Beside a titration cell, a clamp holds the stiff end of a heated gas tube. It needs a column to stand on whose height can be trimmed by hand. Heights are from the foot plate's top.

- Foot: 2 mm plate, with one M4 x 8 screw coming up through it on the axis.
- The clamp block's underside is at 57 mm in its lowest position. From it a 6 mm ground pin hangs 26 mm down on the same axis.
- The block must be raised by up to 10 mm and locked without tools, by an M3 x 6 thumb screw from the side facing away from the cell.
- The tube's centre is at 86 mm. Someone will catch it with a sleeve: allow 20 N sideways.
- The cell's guard passes 12 mm from the axis.
- Reagent drips on it.
- 100 a year.

The pin slides in the post, so the post is a bar with a hole down it. It is 15 mm across, 7.5 mm from the axis, and clears the guard by 4.5 mm. At 57 mm long it carries the block on its top face in the lowest position.

The bore is 6.1 mm and 28 mm deep, 2 mm more than the pin needs. The thumb screw's hole is at 46.5 mm. The pin's lower end starts at 31 mm, so after a 10 mm rise the screw still meets it. The wall there is 4.45 mm, a good length for an M3 thread.

With the block raised by 10 mm, a 20 N tug acts at 96 mm and makes 1,920 N mm. About the foot's edge, 7 mm out, the M4 screw must hold 274 N, which it does easily, so one screw is enough. Its thread is 7.5 mm deep.

Stainless 303 bar is turned in two chuckings and reamed for the pin; the side hole is tapped in a jig.

The part in FreeCAD (millimetres):

```python
"""Clamp post."""

import FreeCAD as App
import Part
from FreeCAD import Vector

UP = Vector(0, 0, 1)
DOWN = Vector(0, 0, -1)
RIGHT = Vector(1, 0, 0)
PITCH = {2.5: 0.45, 3: 0.5, 4: 0.7, 5: 0.8, 6: 1, 8: 1.25}  # ISO metric coarse

SHEET = 2
CLAMP_Z = 147
STEM, STEM_IN = (6, 35), 9  # the clamp's stem slides in the hollow post: diameter and length; its depth in the block
THUMB_Z = 136.5
CLAMP_FOOT_Z = 88
CLAMP_POST_D = 15
LEAD_IN = 0.5
STEM_HOLE = STEM[0] + 0.1


def boss(d, z, place=Vector(0, 0, 0), way=UP):
    """A cylinder between two heights along way, at the place."""
    return Part.makeCylinder(d / 2, abs(z[1] - z[0]), place + way * min(z), way)


def tap(d, depth, place, way):
    """A thread into the face at the place, with the tap drill's run-out below it."""
    thread = boss(d, (0, -depth), place, way)
    drill = boss(d - PITCH[d], (0, -depth - 2 * PITCH[d]), place, way)
    return thread.fuse(drill)


def lead_in(d, place, way):
    """A chamfer at the mouth of a hole, in the face at the place."""
    return Part.makeCone(d / 2, d / 2 + LEAD_IN, LEAD_IN, place - way * LEAD_IN, way)


foot = CLAMP_FOOT_Z + SHEET
high = CLAMP_Z - foot

post = boss(CLAMP_POST_D, (0, high))
post = post.makeChamfer(0.5, [e for e in post.Edges if isinstance(e.Curve, Part.Circle)])
post = post.cut(boss(STEM_HOLE, (high, high + STEM_IN - STEM[1] - 2)))
post = post.cut(lead_in(STEM_HOLE, Vector(0, 0, high), UP))
post = post.cut(tap(4, 7.5, Vector(0, 0, 0), DOWN))
post = post.cut(boss(3, (0, CLAMP_POST_D / 2 + 1), Vector(0, 0, THUMB_Z - foot), RIGHT))  # for the thumb screw

result = post
Part.show(result)
```
